Five AA cells stand side by side in the back of a toy robot. Design the cover that shuts them in; parents open it, children must not.

From the middle of the bay's lower edge, on the housing's flat outer face (mm):
- Bay opening 75.2 wide, 57.5 high. The face runs 43 to each side and up to 65.
- Cells at 14.8 pitch, the middle one on the centre line, their crowns at least 0.9 below the face.
- Two pockets at 14.8 left and right, each 4.6 wide, run 3.2 down behind the lower edge. The wall in front of them is 1.75 thick.
- A steel M2.5 nut sits in the housing on the centre line, 61.1 up. Its screw has a 1.9 neck and a 4.5 clip; a 5.2 recess in the face takes the clip. The screw must stay with the cover.
- In a fall, 115 g of cells strike it.
- 120,000 a year.

One screw and two pockets are given, so the door hooks in at the bottom and is screwed at the top. It is an ABS moulding.

The plate is 81.2 × 64 × 1.5 mm and lies on the housing's face, overlapping the bay by almost 3 mm at each side. Its edges slope by 10°.

Two hooks, each 4 mm wide, reach round the 1.75 mm wall with 0.1 mm of play and grip 2.5 mm behind it. The door is tilted in, then swung shut. The mould's cavity reaches down onto the hooks, so no slide is needed.

Two ribs, 1.2 mm wide and 2.5 mm deep, stiffen the thin plate against the cells. They lie over the valleys between cells, where there is room. The screw hole is 2.9 mm: the M2.5 thread passes, the 4.5 mm clip does not.

The hooks are the weak spot in a fall. If the wall bears on the middle of a hook's grip, 2.1 mm from the middle of its 4 × 1.3 mm stem, the stem reaches 40 MPa, about what ABS bears, at 20 N. The two hooks take about half of the blow, so the door is sure of only some 80 N, or 70 times the cells' weight; a fall on a hard floor can exceed that. Before the door is released, robots with cells in must be dropped on their backs. If a hook gives, widen the hooks to 8 mm and their pockets to 8.6 mm, which doubles their strength.

The model, in build123d:

```python
"""Battery door. The brief's datum lies at (0, 53.2, 210.5); y points out of the housing and z up."""

from math import atan2, copysign, cos, radians, tan
from build123d import *

Z = Vector(0, 0, 1)
WALL = 1.7
CLEAR_D = 2.9
PACK, PACK_Y = (43, 196, 275.5), 53.2  # battery housing: half width, bottom, top, and its face
BAY = (37.6, 210.5, 268)
CELL_PITCH = 14.8
DOOR_T = 1.5
DOOR_SCREW_Z = 271.6
DOOR_HOOKS = (-CELL_PITCH, CELL_PITCH)


def rod(a, b, d, d2=None):
    """A round bar from a to b, d across at a and d2 at b."""
    a, b = Vector(a), Vector(b)
    plane, length = Plane(a, z_dir=b - a), (b - a).length
    return Solid.make_cone(d / 2, d2 / 2, length, plane) if d2 and d2 != d else Solid.make_cylinder(d / 2, length, plane)


def brick(x0, x1, y0, y1, z0, z1):
    return Solid.make_box(abs(x1 - x0), abs(y1 - y0), abs(z1 - z0), Plane((min(x0, x1), min(y0, y1), min(z0, z1))))


def outline(points, inset=0.0, smooth=False):
    """A closed outline through (u, v) or (u, v, corner radius), drawn in by inset; smooth: one curve through them."""
    ps, n = [Vector(*p[:2]) for p in points], len(points)
    hand = copysign(1, sum(a.cross(b).Z for a, b in zip(ps, ps[1:] + ps[:1])))
    ways = [(ps[(k + 1) % n] - ps[k]).normalized() for k in range(n)]
    if smooth:
        return Wire([Edge.make_spline([p + Z.cross(ways[k - 1] + ways[k]).normalized() * hand * inset for k, p in enumerate(ps)], periodic=True)])
    corners = []
    for k, p in enumerate(ps):
        a, b = ways[k - 1], ways[k]
        p, bend = p + Z.cross(a + b) * (hand * inset / (1 + a.dot(b))), atan2(a.cross(b).Z, a.dot(b))
        if len(points[k]) < 3:
            corners.append((p,))
            continue
        r = max(points[k][2] - inset * copysign(1, bend * hand), 0.2)
        leg = r * tan(abs(bend) / 2)
        corners.append((p - a * leg, p + (b - a).normalized() * r * (1 / cos(bend / 2) - 1), p + b * leg))
    edges = []
    for c, following in zip(corners, corners[1:] + corners[:1]):
        edges += [Edge.make_three_point_arc(*c)] if len(c) > 1 else []
        edges += [Edge.make_line(c[-1], following[0])] if (c[-1] - following[0]).length > 1e-6 else []
    return Wire(edges)


def prism(plane, points, a, b, draft=0.0, inset=0.0, smooth=False):
    """The outline at a along the plane's normal, drawn on to b and narrowing by its draft."""
    first = plane.offset(a) * outline(points, inset, smooth)
    if not draft:
        return Solid.extrude(Face(first), plane.z_dir * (b - a))
    return Solid.make_loft([first, plane.offset(b) * outline(points, inset + abs(b - a) * tan(radians(draft)), smooth)], ruled=True)


def along_y(points, y0, y1, draft=0.0, inset=0.0, smooth=False):
    return prism(Plane.XZ, points, -y0, -y1, draft, inset, smooth)


def rect(u0, u1, v0, v1, r=None):
    return [(u, v, r) if r else (u, v) for u, v in ((u0, v0), (u1, v0), (u1, v1), (u0, v1))]


def cut(*tools):
    """Takes these shapes from the piece that is being built."""
    add(list(tools), mode=Mode.SUBTRACT)


(w, low, high), back = BAY, PACK_Y + DOOR_T
with BuildPart() as part:
    add(along_y(rect(-w - 3, w + 3, low + 0.2, PACK[2] - 0.8, 3), PACK_Y, back, 10))
    for x in DOOR_HOOKS:
        add([brick(x - 2, x + 2, PACK_Y + 0.5, PACK_Y - WALL - 1.4, low + 0.2, low + 1.5), brick(x - 2, x + 2, PACK_Y - WALL - 0.15, PACK_Y - WALL - 1.4, low - 2.5, low + 1.5)])
    add([brick(x - 0.6, x + 0.6, PACK_Y + 0.5, PACK_Y - 2.5, low + 10, high - 12) for x in (-1.5 * CELL_PITCH, 1.5 * CELL_PITCH)])
    cut(rod((0, PACK_Y - 1, DOOR_SCREW_Z), (0, back + 1, DOOR_SCREW_Z), CLEAR_D))

result = part.part
```
